- The rear half of a removable battery case for a trolley used in rain. A lid 19 mm deep closes its front.
- Datum: the middle of the joint face between the two.
- Contents: two lithium cell blocks, each 58 wide, 115 high and 69 deep, centred 95 to either side and 8 below. A thin bridge near the front joins them.
- It slides down between guides 266 apart.
- Below, two plug pins enter at the joint, 13 to either side.
- On top: a switch in an opening of 22 × 28 and a charge gauge in one of 24 × 39. On one side: a charging socket for an 8.2 mm hole.
- Carried in one hand: about 3 kg, with jerks to 100 N.
- The case must stop burning by itself once a flame is gone, and keep out splashed water.
- Number: 600 a year.

Fire resistance, sealing and a hand loop in one shell point to a moulding in PC-ABS of grade V0.

The case is 262 mm wide, which leaves 2 mm to each guide. The tub is 62 mm deep. With the lid and two walls of 2.5 mm, that makes 76 mm inside for 69 mm of cells, and ribs take up the rest. Between the blocks there are no cells at the back, so the wall steps in by 28 mm over a width of 122 mm.

The carrying loop stands on top, round an oval opening of 82 × 36 mm. Four bare fingers of a middling hand just fit; a large or gloved hand gets three in, which is enough for 3 kg. A blend joins its back to the case, because the weight hangs there.

The rim has a step 2.5 mm deep, which takes the lid's edge and a bead of sealant. Half-round notches in it hold the contacts. Eight bosses and one in the loop take the lid's screws. The eight stand inside the seal, and their screws' wells in the lid are open to rain, so water could creep in past the screws. Each of these bosses therefore gets a ring of the same sealant on its top, laid with the bead before the lid goes on.

Walls have 1 degree of draft. Slides in the mould form the two top openings; the socket's hole and the vent are drilled.

Without a vent, gas from a failing cell could burst the sealed case. So the bottom wall has a hole of 15 mm, 85 mm to the left and 32 mm behind the joint, clear of the plug pins and the bosses. Over it goes a stick-on membrane that keeps out splashes and tears under pressure.

The part in CadQuery (millimetres):

```python
"""Battery tub. From the middle of the joint face, X runs to the trolley's left, Y up and Z forward to the lid."""

import math
import cadquery as cq

SIDES = (-1, 1)  # right, left
BATTERY_W = 262
BATTERY_H = 190
BATTERY_R = 20
TUB_DEPTH, LID_DEPTH, LID_EDGE, LOOP_DEPTH, SHELL, DRAFT = 62, 19, 4, 11, 2.5, 1
ROOT_R = SHELL / 2  # where two walls meet
LOOP_Y, LOOP_HOLE, LOOP_FOOT = 115, (41, 18), 138
LOOP_BAY = 30  # to either side; so far the wall of the loop's hole is the case's wall too
STEP_H, BEAD_H, CONTACT_BED = 1.5, 1, 10  # a bead of sealant lies in the step of the joint and round both contacts
BATTERY_SCREWS = [(-117, 81), (0, 81), (117, 81), (-117, -80), (-45, -80), (0, -82), (45, -80), (117, -80)]
CHANNEL_W, CHANNEL_DEPTH, CHANNEL_R = 122, 28, 8  # hand room down its back
LOOP_SCREW, BOSS_H = (0, 138.5), 15  # a ring of sealant lies on every boss but the loop's
CONTACT_X = 13
PANEL_X = 91
PANEL_Z = -29
JACK_Y = 64
JACK_HOLE = 8.2
VENT_HOLE, VENT_AT = 15, (85, -32)  # x and z in the bottom wall; a stick-on membrane covers it
SWITCH_HOLE = (22, 28)
GAUGE_HOLE = (24, 39)
CELL_PITCH = 19
CELL_BLOCK = (58, 115, 69)
CELL_AT = (95, -8)


def polar(centre, r, angle):
    return centre[0] + r * math.cos(math.radians(angle)), centre[1] + r * math.sin(math.radians(angle))


def spans(circles):
    """A string drawn anticlockwise round (x, y, r) circles, r negative where it bends the other way.
    For each circle: where it arrives, how far it turns there, where it leaves, and its heading then."""
    headings = []
    for (x0, y0, r0), (x1, y1, r1) in zip(circles, [*circles[1:], circles[0]]):
        lean = max(-1, min(1, (r0 - r1) / math.hypot(x1 - x0, y1 - y0)))
        headings.append(math.degrees(math.atan2(y1 - y0, x1 - x0) + math.asin(lean)))
    turns = [(b - a) % 360 if r >= 0 else -((a - b) % 360) for (_, _, r), a, b in zip(circles, [headings[-1], *headings], headings)]
    return [(polar(c, c[2], h - t - 90), t, polar(c, c[2], h - 90), h) for c, t, h in zip(circles, turns, headings)]


def around(workplane, circles, grow=0):
    """That string as a closed wire on a workplane; a circle of radius 0 is a sharp corner."""
    circles = [(x, y, r + grow) for x, y, r in circles]
    path = spans(circles)
    last = path[0][0]
    outline = workplane.moveTo(*last)
    for c, (arrive, turn, leave, heading) in zip(circles, path):
        if math.dist(last, arrive) > 1e-4:
            outline = outline.lineTo(*arrive)
        if c[2]:
            outline = outline.threePointArc(polar(c, c[2], heading - turn / 2 - 90), leave)
        last = leave
    return outline.close()


def cone(d, at, z0, z1, draft=0.5):
    """A moulded boss or core pin: d across at z0, narrowing toward z1."""
    length = abs(z1 - z0)
    return cq.Solid.makeCone(d / 2, d / 2 - length * math.tan(math.radians(draft)), length, cq.Vector(*at, z0), cq.Vector(0, 0, math.copysign(1, z1 - z0)))


SLANT = math.tan(math.radians(DRAFT))


def case_outline(inset):
    return cq.Sketch().rect(BATTERY_W - 2 * inset, BATTERY_H - 2 * inset).vertices().fillet(BATTERY_R - inset)


def along_case(circles):
    """A prism that runs the whole height of the case."""
    return around(cq.Workplane("XZ", origin=(0, BATTERY_H, 0)), circles).extrude(2 * BATTERY_H)


def case_body(inset=0, edge=8):
    """The tub's half of the case as a drafted solid, from the joint face back; with inset, the room inside."""
    depth = -TUB_DEPTH
    body = (
        cq.Workplane()
        .placeSketch(case_outline(inset))
        .extrude(depth + inset, taper=DRAFT)
        .faces("<Z")
        .edges()
        .fillet(edge - inset)
    )
    floor, half, r = depth + CHANNEL_DEPTH + inset, CHANNEL_W / 2 + inset, CHANNEL_R + inset
    lip = (half + CHANNEL_DEPTH * SLANT + edge - inset, depth + edge, inset - edge)
    channel = [
        (half - r, floor - r, r),
        (r - half, floor - r, r),
        (-lip[0], *lip[1:]),
        (-lip[0] - 1, depth + inset - 0.1, 0),
        (0, depth - 5, 0),
        (lip[0] + 1, depth + inset - 0.1, 0),
        lip,
    ]
    if inset:  # rounded where the channel meets the end walls
        _, _, start, lean = spans(channel)[1]
        x, z = polar(start, CHANNEL_DEPTH, lean)

        def on_channel_rim(e):
            c = e.Center()
            return abs(c.x) < half + 2 and c.z < -1 and (abs(c.y) > 1 or c.z < depth + inset + 1)

        body = body.cut(along_case([*channel[:2], (x, z, 0), (-x, z, 0)]))
        body = body.edges().filter(on_channel_rim).fillet(ROOT_R)
    return body.cut(along_case(channel))


def loop_body(inset=0):
    """The tub's half of the carrying loop; with inset, the channel inside it."""
    top, foot, end = BATTERY_H / 2, LOOP_FOOT / 2, inset - LOOP_DEPTH
    lean = abs(end) * SLANT
    circles = [(foot - 1, top - 6, 4), (foot, top + 17, -18), (27, LOOP_Y, 24), (0, LOOP_Y - 41, 70), (-27, LOOP_Y, 24), (-foot, top + 17, -18), (1 - foot, top - 6, 4)]
    front = around(cq.Workplane(), circles, -inset)
    body = around(front.workplane(offset=end), circles, -inset - lean).loft(ruled=True)
    hole = (
        cq.Workplane(origin=(0, LOOP_Y, 0))
        .ellipse(LOOP_HOLE[0] + inset, LOOP_HOLE[1] + inset)
        .workplane(offset=end)
        .ellipse(LOOP_HOLE[0] + inset + lean, LOOP_HOLE[1] + inset + lean)
        .loft(ruled=True)
    )
    case = cq.Workplane(origin=(0, top - LID_EDGE - 1 - BATTERY_H / 2, 0)).box(BATTERY_W, BATTERY_H, 4 * LID_DEPTH)
    body = body.cut(hole).cut(case)
    if inset:  # the case's wall runs on under each leg, and turns up to the hole's wall

        def wall(lean):
            near, far = LOOP_BAY - lean, LOOP_BAY + inset + lean
            return [(near, 0), (LOOP_FOOT, 0), (LOOP_FOOT, top + lean), (far, top + lean), (far, LOOP_Y), (near, LOOP_Y)]

        walls = (
            cq.Workplane()
            .polyline(wall(0))
            .close()
            .workplane(offset=end)
            .polyline(wall(lean))
            .close()
            .loft(ruled=True)
        )
        body = body.cut(walls).cut(walls.mirror("YZ"))
        body = (
            body.edges("<Z")
            .filter(lambda e: e.geomType() == "ELLIPSE" or e.Center().y > top + 2 * SHELL)
            .fillet(ROOT_R)
        )
    return body


def loop_root():
    """The blend from the tub's top into the back of the loop, which carries the battery."""
    y, z, r = BATTERY_H / 2 - LOOP_DEPTH * SLANT, -LOOP_DEPTH, ROOT_R
    half = LOOP_FOOT / 2 - 9
    return (
        cq.Workplane("YZ", origin=(-half, 0, 0))
        .moveTo(y - 1, z + 1)
        .lineTo(y + r, z + 1)
        .lineTo(y + r, z)
        .threePointArc(polar((y + r, z - r), r, 135), (y, z - r))
        .lineTo(y - 1, z - r)
        .close()
        .extrude(2 * half)
    )


def sealed_outline(inset, depth):
    """The room inside the sealed joint, down to that depth."""
    bay = cq.Workplane(origin=(0, LOOP_Y / 2, 0)).rect(2 * (LOOP_BAY + SHELL - inset), LOOP_Y).extrude(-depth)
    hole = cq.Workplane(origin=(0, LOOP_Y, 0)).ellipse(LOOP_HOLE[0] + inset, LOOP_HOLE[1] + inset).extrude(-depth)
    case = cq.Workplane().placeSketch(case_outline(inset)).extrude(-depth)
    return bay.cut(hole).union(case)


def joint_step(play, over=0):
    """The inner half of the wall, by which the lid enters the tub."""
    depth = STEP_H + BEAD_H
    return sealed_outline(SHELL / 2 + play, depth).cut(sealed_outline(SHELL + over, depth))


def contact_notches(d=CONTACT_BED, over=1):
    return (
        cq.Workplane("XZ", origin=(0, -BATTERY_H / 2 - over, 0))
        .pushPoints([(s * CONTACT_X, 0) for s in SIDES])
        .circle(d / 2)
        .extrude(-SHELL - 2 * over)
    )


def cell_ribs(floor):
    """Ribs under each hump of the cell block, and a fence at its ends."""
    _, h, t = CELL_BLOCK
    gap = (TUB_DEPTH + LID_DEPTH - 2 * SHELL - t) / 2
    places = [(s * CELL_AT[0] + k * CELL_PITCH * 0.7, CELL_AT[1]) for s in SIDES for k in SIDES]
    ribs = cq.Workplane(origin=(0, 0, floor)).pushPoints(places).rect(1.6, h + 10).extrude(gap + 5, taper=0.5)
    block = cq.Workplane(origin=(0, 0, floor + gap + 5)).pushPoints(places).rect(4, h + 0.6).extrude(-5, taper=1)
    return ribs.cut(block)


def panel_window(x, size, reach=4 * SHELL):
    """An opening in the tub's top for the switch or the charge gauge."""
    w, d = size
    return cq.Workplane(origin=(x, BATTERY_H / 2 - 2 * SHELL, PANEL_Z)).box(w, reach, d, centered=(True, False, True))


def tub_floor(x):
    return SHELL - TUB_DEPTH + (CHANNEL_DEPTH if abs(x) < CHANNEL_W / 2 else 0)


def battery_tub_moulding():
    tub = case_body().union(loop_body()).union(loop_root())
    tub = tub.cut(case_body(SHELL)).cut(loop_body(SHELL))
    tub = tub.cut(joint_step(-0.1, 1))

    tub = tub.union(cell_ribs(SHELL - TUB_DEPTH))
    tub = tub.union(cone(6.4, LOOP_SCREW, SHELL - LOOP_DEPTH, 0))
    for at in BATTERY_SCREWS:
        floor = tub_floor(at[0])
        tub = tub.union(cone(6.6, at, floor, floor + BOSS_H))

    tub = tub.cut(cone(2.4, LOOP_SCREW, 0, 2 - LOOP_DEPTH))
    for at in BATTERY_SCREWS:
        floor = tub_floor(at[0])
        tub = tub.cut(cone(2.4, at, floor + BOSS_H, floor))

    tub = tub.cut(contact_notches())
    return tub.cut(panel_window(-PANEL_X, SWITCH_HOLE)).cut(panel_window(PANEL_X, GAUGE_HOLE))


jack = cq.Workplane("YZ", origin=(BATTERY_W / 2, 0, 0)).moveTo(JACK_Y, PANEL_Z).circle(JACK_HOLE / 2).extrude(-2 * SHELL)
vent = cq.Workplane("XZ", origin=(0, -BATTERY_H / 2, 0)).moveTo(*VENT_AT).circle(VENT_HOLE / 2).extrude(-2 * SHELL)

part = battery_tub_moulding()
part = part.cut(jack)  # charging socket
part = part.cut(vent)  # vent for a failing cell's gas

result = part
```
